Hand adjusters shift a printing screen by fractions of a millimetre. This part is the screw in each of them. Measure from the middle of the eye it turns in.

- The eye is 7 mm wide with a 6 mm bore. The screw turns in it but may move only 0.1 mm lengthwise, held by an M6 nut on each side.
- On one side a knob seats at 8.75 mm. Its M6 bush is 12 mm deep.
- On the other side it drives a long M6 nut that starts at 35 mm in the middle setting. Another screw's end stands in that nut at 59 mm.
- Travel is 6.7 mm either way, at 1 mm a turn.
- It pulls about 30 N and is turned by hand, with grease.
- 6,000 a year, in a damp, inky room.

Ordinary threaded rod would ride in the eye on its thread crests and wear them. So I start from bright C45 rod, 5.9 mm in diameter, and thread it M6 from both ends, leaving 5 mm plain. The rod's own skin is the journal, with 0.1 mm of play in the bore, and no turning is needed.

The plain length is shorter than the 7 mm eye on purpose. Each thread runs 1 mm into the bore, so the nuts can be set right up to the eye's faces.

The stud is 70 mm long. Its tail goes 10 mm into the knob's 12 mm bush. The other end reaches 51.3 mm, which leaves at least 9.5 mm of thread in the long nut at one end of travel and 1 mm to the other screw at the opposite end. Ends are chamfered by 0.5 mm, and a thin zinc coat keeps rust off.

CAD program (CadQuery, mm):

```python
"""Adjuster stud. M6 from both ends, with a plain, greased shank between them; its knob seats on z = 0."""

import cadquery as cq

PLAY = 0.05  # left under the lock nuts of what swivels
EYE_W = 7
ROD_L = 60
STUD_D, STUD_TAIL, STUD_CHAMFER = 6, 10, 0.5  # an adjuster's stud; its tail in the knob
SHANK_D, SHANK_L = 5.9, 5  # the stud is left plain where it turns in the eye
HEXAGON = {5: (8, 3.5, 4.7), 6: (10, 4, 5.2), 8: (13, 5.3, 6.8), 10: (16, 6.4, 8.4)}  # across flats, head, nut
EYE_FACE = EYE_W / 2 + PLAY
KNOB_X = EYE_FACE + HEXAGON[6][2]  # from the middle of an adjuster's eye to its knob

relief = (
    cq.Workplane("XY", origin=(0, 0, -KNOB_X))
    .circle(STUD_D)
    .circle(SHANK_D / 2)
    .extrude(SHANK_L / 2, both=True)
)

stud = (
    cq.Workplane("XY", origin=(0, 0, -ROD_L))
    .circle(STUD_D / 2)
    .extrude(ROD_L + STUD_TAIL)
    .faces("<Z or >Z")
    .edges()
    .chamfer(STUD_CHAMFER)
    .cut(relief)
)

result = stud
```
